A stop screw sets how close two wire feed rollers can come: the upper roller's arm rests on its tip. Positions run outward along the screw from the arm's hard steel strip, with the gap at its smallest.

- Handwheel: 10 mm bore, from 28.5 to 36.5 mm. It is fast on the screw and must run true.
- Fixed block: M8 thread from 36.5 to 56.5 mm, then a clear 9 mm bore to 72 mm.
- Travel: 8 mm inward from this position.
- Load: the arm presses with up to 120 N. Its strip tilts by up to 10° and must not be scored as the screw turns.
- Room: within 14 mm of the starting position of the strip, a roller swings to 5 mm from the screw's axis.
- Operators reset it by hand several times a day, among dust.

We need 1,000 a year, two for each machine.

The tip has to turn against a strip that tilts. I press a hard 4 mm ball into a socket 3.97 mm across and 2.8 mm deep. The ball sits in past its middle and stands out 1.2 mm, so the nose stays clear of the strip at 10°.

The nose is 6 mm in diameter, which leaves 2 mm to the swinging roller. A 12 mm collar, 4 mm long, is the stop for pressing on the wheel. The wheel's seat is 10.04 mm, for a firm press fit, and the M8 thread beyond is smaller, so the wheel passes over it.

The thread is 25 mm long and keeps at least 17 mm in the block over the whole travel. At full tilt the side push is 120 N × sin 10° = 21 N. In the 6.2 mm neck before the thread it gives 21 × 38.5 / 23 = 35 MPa.

The screw is turned from C45 and blackened. Thread and wheel seat are cut in one chucking, so the wheel runs true.

CAD program (build123d, mm):

```python
"""Gap screw. z runs outward from the wheel's inner face. A hard ball, pressed into its tip, bears on the arm."""

from build123d import *

LEVER_X = 98
WHEEL_X = 126.5
WHEEL_W = 8
GAP_THREAD_L = 28
GAP_COLLAR = 4
GAP_BALL, GAP_SOCKET = 4, (3.97, 2.8)
LOW = (Align.CENTER, Align.CENTER, Align.MIN)


def lathe(*points):
    """Half a section, as (radius, z), to revolve about z."""
    with BuildSketch(Plane.XZ) as half:
        Polygon(*points, align=None)
    return half.sketch


def bore(points, d, z0, z1):
    """Holes along z between two levels."""
    with Locations(*[(x, y, min(z0, z1)) for x, y in points]):
        Cylinder(d / 2, abs(z1 - z0), align=LOW, mode=Mode.SUBTRACT)


tip = LEVER_X - WHEEL_X + GAP_BALL - GAP_SOCKET[1]
with BuildPart() as screw:
    revolve(lathe((0, tip), (2.7, tip), (3, tip + 0.3), (3, -GAP_COLLAR), (6, -GAP_COLLAR), (6, 0), (5.02, 0), (5.02, WHEEL_W - 1.2), (4.8, WHEEL_W - 0.5), (3.1, WHEEL_W - 0.5), (3.1, WHEEL_W + 2), (4, WHEEL_W + 3),
                  (4, WHEEL_W + GAP_THREAD_L - 1), (3, WHEEL_W + GAP_THREAD_L), (0, WHEEL_W + GAP_THREAD_L)), Axis.Z)
    bore([(0, 0)], GAP_SOCKET[0], tip, tip + GAP_SOCKET[1])

result = screw.part
```
